Two of a small quadcopter's four rotors turn anticlockwise seen from above, and this is their propeller. Heights are from the top face of the motor's 6 mm can.
- Shaft: 0.8 mm across, its end at 4.1 mm. The propeller must go on and come off by hand tools, and must not rub on the can.
- Room: a wall 15.5 mm from the axis, a grille at 6.8 mm, struts at -1.8 mm.
- Lift: 7 g in hover, about 11 g at 52,000 rpm.
- Motor torque: 0.3 mN m rated, 0.8 mN m peak.
- It strikes fingers, curtains and furniture, and must survive.
- A fitter must tell it from the clockwise kind; the arms of its motors carry a raised dot.
- 400,000 a year.

Blades that hit things should bend, so I mould them in PP. Three blades reach 28.9 mm across, which leaves 1 mm to the wall. The chord grows to 7.5 mm and the pitch over the outer blade is about 16 mm. The section has a round nose, is 0.8 mm thick in the middle and tapers to 0.3 mm at the trailing edge.

The hub is 3.2 mm across and 4.4 mm high. Its bore has three flats on 0.72 mm, so each crushes by 0.04 mm on the shaft and the corners between them take the displaced plastic. That forgives more spread in size than a plain round bore. The bore is 3.7 mm deep: the shaft's end stops on its floor and holds the hub 0.4 mm off the can. A 0.4 mm vent lets the air out during pressing.

A dot about 0.2 mm high under each blade matches the one on the arm.

The part in CadQuery (millimetres):

```python
"""Propeller CCW. z = 0 is the hub's underside, 0.4 mm above the can's top face."""

from math import hypot
import cadquery as cq

PIP_D = 1
PIP_H = 0.25
HUB_D, HUB_H, HUB_R, HUB_VENT_D, BLADES = 3.2, 4.4, 0.7, 0.4, 3
BORE_D, BORE_GRIP_D, BORE_L = 0.9, 0.72, 3.7
BLADE_T, BLADE_LAND, CAMBER = 0.8, 0.3, 0.04  # middle and trailing edge are as thin as PP fills
BLADE_SECTION = ((0.04, 0.35), (0.14, 0.87), (0.3, 1), (0.65, 1), (0.85, 0.75), (1, 0))  # share of the chord and of the belly: a round nose and a tapered tail
LEADING_Z = 3.4
BLADE_ROWS = (  # radius, leading edge, trailing edge, fall from one to the other; a pitch of about 16 over the outer blade suits the motor
    (1, 0.9, -0.9, 1.5), (2.8, 1.1, -2.4, 2.1), (5.2, 1.1, -4.7, 2.4), (8, 1, -6.2, 2.2),
    (11, 0.8, -5.4, 1.4), (13, 0.5, -3.8, 0.85), (14, 0.1, -2.6, 0.5), (14.35, -0.5, -1.6, 0.2))


def lobed_pin(diameter, grip, depth):
    """A hole from z = 0 up with three flats on the grip's diameter: they crush on a pin, and the corners take what they lose."""
    flats = cq.Workplane("XY").polygon(3, 2 * grip).extrude(depth)
    return cq.Workplane("XY").circle(diameter / 2).extrude(depth).intersect(flats)


def pip():
    """A raised dot that stands on z = 0."""
    return cq.Solid.makeCone(PIP_D / 2 + PIP_H / 2, PIP_D / 2 - PIP_H / 2, 2 * PIP_H, pnt=cq.Vector(0, 0, -PIP_H))


def blade_line(row):
    """Leading edge, middle and trailing edge of a blade's camber line, as (y, z)."""
    _, lead, trail, fall = row
    return [cq.Vector(lead, LEADING_Z),
            cq.Vector((lead + trail) / 2, LEADING_Z - fall / 2 + CAMBER * (lead - trail)),
            cq.Vector(trail, LEADING_Z - fall)]


def blade_wire(row):
    """A blade's closed section at the row's radius."""
    radius, lead, trail, fall = row
    nose, _, tail = blade_line(row)
    steep = hypot(lead - trail, fall) / (lead - trail)
    thickness = min(BLADE_T, BLADE_LAND + (lead - trail) / 6)
    back, face = [], []
    for along, belly in BLADE_SECTION:
        centre = nose + (tail - nose) * along + cq.Vector(0, 4 * along * (1 - along) * CAMBER * (lead - trail))
        half = cq.Vector(0, steep * (BLADE_LAND + belly * (thickness - BLADE_LAND)) / 2)
        back.append(centre + half)
        face.append(centre - half)
    return cq.Workplane("YZ", origin=(radius, 0, 0)).spline([*reversed(face), nose, *back]).close().val()


def propeller():
    """Three cambered, twisted blades on a hub that is pressed on the 0.8 mm shaft; it lifts when it turns anticlockwise."""
    blade = cq.Workplane(obj=cq.Solid.makeLoft([blade_wire(row) for row in BLADE_ROWS]))
    # a dot under each blade, like that on the arms of its two motors
    radius, lead, trail, fall = BLADE_ROWS[2]
    middle = blade_line(BLADE_ROWS[2])[1]
    under = cq.Plane(origin=(radius, middle.x, middle.y - BLADE_T / 2), normal=(0, fall, trail - lead))
    blade = blade.union(cq.Workplane(obj=pip().moved(under.location)))

    rotor = cq.Workplane("XY").circle(HUB_D / 2).extrude(HUB_H).faces(">Z").edges().fillet(HUB_R)
    for i in range(BLADES):
        rotor = rotor.union(blade.rotate((0, 0, 0), (0, 0, 1), i * 360 / BLADES))
    # the shaft's end stops on the bore's floor, which keeps the hub off the can
    rotor = rotor.cut(lobed_pin(BORE_D, BORE_GRIP_D, BORE_L))
    rotor = rotor.cut(cq.Workplane(obj=cq.Solid.makeCone(BORE_D / 2 + 0.15, BORE_GRIP_D / 2 - 0.05, 0.4)))
    return rotor.cut(cq.Workplane("XY").circle(HUB_VENT_D / 2).extrude(HUB_H))


result = propeller()
```
